Background: a small round display sits behind the frame of a car accessory. Something has to hold its glass to the frame and close the gap between them.

- The glass is flat and 35.6 mm across; its lit circle is 32.4 mm.
- The frame offers a flat ring, 32.8 mm inside and 36.2 mm outside, parallel to the glass.
- Four ribs stand on that ring, 55° above and below the horizontal on either side, 35.7 mm across between their faces, and centre the glass.
- The gap may be anything up to 0.8 mm.
- The display weighs about 5 g and is also pressed forward from behind by a soft spring.
- No dust may get in front of the panel, and no backlight may leak out at the edge.
- Nothing of the part may show in the opening.
- Cabin air reaches 60 °C, with sun on the glass.
- 20,000 a year.

Holding, sealing and blocking light can all be done by one ring of black double-sided foam. Liquid glue would need a fixture and could creep onto the lit area.

The outside equals the glass at 35.6 mm. The bore is 33 mm, 0.1 mm a side behind the frame's 32.8 mm edge. The ribs let the ring shift by 0.05 mm toward a rib and by up to 0.05 / cos 55° = 0.09 mm sideways, between two, so the foam as drawn only just stays out of the opening. From more than about 11° off square (0.1 mm back, 0.5 mm deep) its inner edge can still be seen under the frame, as a thin black line. That leaves a band 1.3 mm wide and π/4 × (35.6² - 33²) = 140 mm² of adhesive.

The black line misses the need that nothing of the part show. The bore must grow to 33.6 mm: 0.4 mm back, the edge is hidden up to about 39° off square, and a band 1 mm wide with 109 mm² of adhesive is left. From further aside a line still shows, as it would with any foam in front of the glass.

At 0.5 mm thick the foam evens out small errors in flatness of the moulded frame and keeps the glass off hard plastic. The ring is a plain flat outline, so it is die cut from sheet.

CAD program (CadQuery, mm):

```python
"""Window tape."""

import cadquery as cq

TAPE_T, TAPE_BORE = 0.5, 33
DISPLAY_D = 35.6

result = (
    cq.Workplane("XY")
    .circle(DISPLAY_D / 2)
    .circle(TAPE_BORE / 2)
    .extrude(TAPE_T)
)
```
